- The fixed half of a freezer door's hinge, one near the top and one near the bottom, 1,240 mm apart.
- Datum: the vertical hinge axis. The cabinet's flat side lies 27 mm from it. Two M8 threads in that side are 45 and 75 mm behind the axis, at one height.
- A plain steel pin, 12 mm in diameter and 90 mm long, stands in this part. The door's half turns on the upper 50 mm of it and rests on this part through a bush flange 20 mm across.
- The door weighs about 50 kg (skin 17, inner sheet 8, foam and panel 9, rest 15). One hinge may carry all 490 N. Its overhang also loads each hinge sideways: 490 × 582/1,240 ≈ 230 N.
- With the door shut, its seals push each hinge forward with about 0.22 × 9,664 × 0.494/2 ≈ 525 N, an estimate.
- The door lifts off upward.
- Wiped with water and 70% ethanol. 3,000 needed a year.

Knuckle and leaf have the same outline over their whole height, so the part is a 50 mm slice of an aluminium extrusion. Only the pin's bore and two screw holes are machined. Plain 6061-T6 takes the cleaning without paint.

The pin is pressed into a bore 40 mm deep, which leaves the 50 mm above that the door needs. The bore is blind, so the pin cannot drop out under the door. The knuckle is 24 mm across: it carries the whole 20 mm bush flange and leaves 6 mm of metal round the pin.

The leaf is 10 mm thick. The seals' push acts 22 mm from its middle, the overhang 45 mm from the first screw hole, where 41 mm of height remains. Added up, they give (525 × 22 + 230 × 45) ÷ (41 × 10²/6) ≈ 32 MPa, far below what 6061-T6 bears. The 9 mm holes give the M8 screws a little play for setting the door.

The model, in build123d:

```python
"""Cabinet leaf."""

from build123d import *

BOLT_PITCH = 30
HINGE_OUT = 27
HINGE_D = 24
LEAF_H = 50
PIN_D = 12
LEAF_T = 10
LEAF_BOLTS = 60
PIN_SEAT = 40
X = Vector(1, 0, 0)
Z = Vector(0, 0, 1)
BOTH = (-1, 1)
UNDER = (Align.CENTER, Align.CENTER, Align.MAX)
CUT = Mode.SUBTRACT


def at(point, way=Z):
    """A place whose z points along way, with its y up if way is level."""
    return Location(Plane(point, x_dir=X if abs(way.Z) > 0.9 else Z.cross(way), z_dir=way))


def rod(d, z0, z1, places=((0, 0),), mode=Mode.ADD):
    with Locations(*places), Locations((0, 0, (z0 + z1) / 2)):
        Cylinder(d / 2, abs(z1 - z0), mode=mode)


def pierce(d, places, reach=4):
    rod(d, -reach, reach, places, CUT)


PAIR = [(s * BOLT_PITCH / 2, 0) for s in BOTH]


def hinge_leaf(hand):
    """An aluminium extrusion: knuckle on the axis, leaf toward +y (cabinet) or -y (door)."""
    back, end = -HINGE_OUT, LEAF_BOLTS + BOLT_PITCH / 2 + 12
    with BuildPart() as leaf:
        with BuildSketch() as section:
            Polygon(*[(x, hand * y) for x, y in ((back, end), (back, 8), (-7, -7), (4, 8), (back + LEAF_T, 24), (back + LEAF_T, end))][::hand], align=None)
            Circle(HINGE_D / 2)
            fillet(section.vertices(), 3)
        extrude(amount=LEAF_H / 2, both=True)
        pierce(9, [at((back + LEAF_T / 2, hand * (LEAF_BOLTS + dy), 0), X) for dy, _ in PAIR], LEAF_T)
    return leaf.part


with BuildPart() as leaf:
    add(hinge_leaf(1))
    rod(PIN_D - 0.03, LEAF_H / 2 - PIN_SEAT, LEAF_H / 2, mode=CUT)
    with Locations((0, 0, LEAF_H / 2 - PIN_SEAT)):
        Cone(0, PIN_D / 2 - 0.1, 0.3 * PIN_D, align=UNDER, mode=CUT)

result = leaf.part
```
